Drivers of model cars link the steering rod to an arm on the servo's output shaft. Design that arm, 30,000 a year. Datum: the shaft's top end, z 0.

- The shaft has a spline of 23 teeth, 5.9 mm over the tips and 5.3 at the roots, from z -3.0 to 0. There must be no rock on it.
- An M3 x 6 pan-head screw goes into the shaft's end. Its head is 5.5 mm across and 2 mm high, and must not stand above the arm.
- The servo's tower, 11.8 mm across, ends at z -3.2 and must not be touched.
- Rods hook into 1.5 mm holes at 18.5, 13 and 7.5 mm from the axis, on either side.
- The car leaves room up to z 6.
- At stall the shaft gives 1.3 N m: 70 N at the outer hole, 173 N at the inner.

Rods may sit on either side, so the arm is double: 43.5 mm long, 11 mm wide and 2.8 mm thick, with half-round ends. Across the middle of the screw recess, even without the hub's help, 1.3 N m over 46 mm3 bends it to 28 MPa. PA6-GF30 carries that easily and moulds in one straight pull on a splined core pin.

The socket is the spline less 0.02 mm, a push fit without rock. Its teeth take 1.3 N m at about 29 MPa. The hub round it is 8.5 mm across, which leaves about 1.25 mm of wall, and a 0.6 mm fillet blends it into the arm.

The shaft's end meets the socket's roof, and the screw clamps a 1 mm web against it. A recess 2.3 mm deep hides the 2 mm head. The hub stops 0.3 mm above the tower.

The part in CadQuery (millimetres):

```python
"""Horn. z = 0 is the hub's lower end; the shaft's top end, the brief's datum, lies at z = SOCKET_H, 2.9 mm up."""

from math import cos, pi, sin
import cadquery as cq

DRAFT = 0.5
SPLINE_TEETH, SPLINE_D, SPLINE_ROOT_D, SPLINE_LAND = 23, 5.9, 5.3, 0.15
SPLINE_GRIP = 0.02
HORN_L = 43.5
HORN_W = 11
HORN_T = 2.8
HORN_H = 6.2
HORN_HOLE_D, HORN_HOLES = 1.5, [7.5, 13, 18.5]
RECESS_D, RECESS_H = 6.7, 2.3
HORN_HUB_D, SOCKET_H, HORN_BORE = 8.5, 2.9, 3.2


def polar(radius, angle):
    return radius * cos(angle), radius * sin(angle)


def spline_sketch(play=0):
    """The serration that joins output and horn."""
    corners, pitch = [], 2 * pi / SPLINE_TEETH
    root, tip = (SPLINE_ROOT_D + play) / 2, (SPLINE_D + play) / 2
    for k in range(SPLINE_TEETH):
        at, top, foot = k * pitch, SPLINE_LAND / 2 / tip, pitch / 2 - SPLINE_LAND / 2 / root
        corners += [polar(root, at - foot), polar(tip, at - top), polar(tip, at + top), polar(root, at + foot)]
    return cq.Workplane("XY").polyline(corners).close()


horn = (
    cq.Workplane("XY", origin=(0, 0, HORN_H - HORN_T))
    .slot2D(HORN_L, HORN_W)
    .extrude(HORN_T, taper=DRAFT)
    .faces(">Z")
    .edges()
    .fillet(0.2)
)
hub = (
    cq.Workplane("YX", origin=(0, 0, HORN_H - HORN_T))
    .circle(HORN_HUB_D / 2)
    .extrude(HORN_H - HORN_T, taper=1)
)
horn = (
    horn.union(hub)
    .edges("%CIRCLE")
    .filter(lambda e: abs(e.radius() - HORN_HUB_D / 2) < 0.01)
    .fillet(0.6)
)
horn = horn.cut(spline_sketch(-SPLINE_GRIP).extrude(SOCKET_H))
horn = horn.cut(cq.Solid.makeCone(SPLINE_D / 2 + 0.15, SPLINE_ROOT_D / 2 - 0.15, 0.6))
horn = (
    horn.faces(">Z")
    .workplane(origin=(0, 0, HORN_H))
    .cboreHole(HORN_BORE, RECESS_D, RECESS_H)
    .faces(">Z")
    .workplane(origin=(0, 0, HORN_H))
    .pushPoints([(side * r, 0) for r in HORN_HOLES for side in (-1, 1)])
    .hole(HORN_HOLE_D)
)

result = horn
```
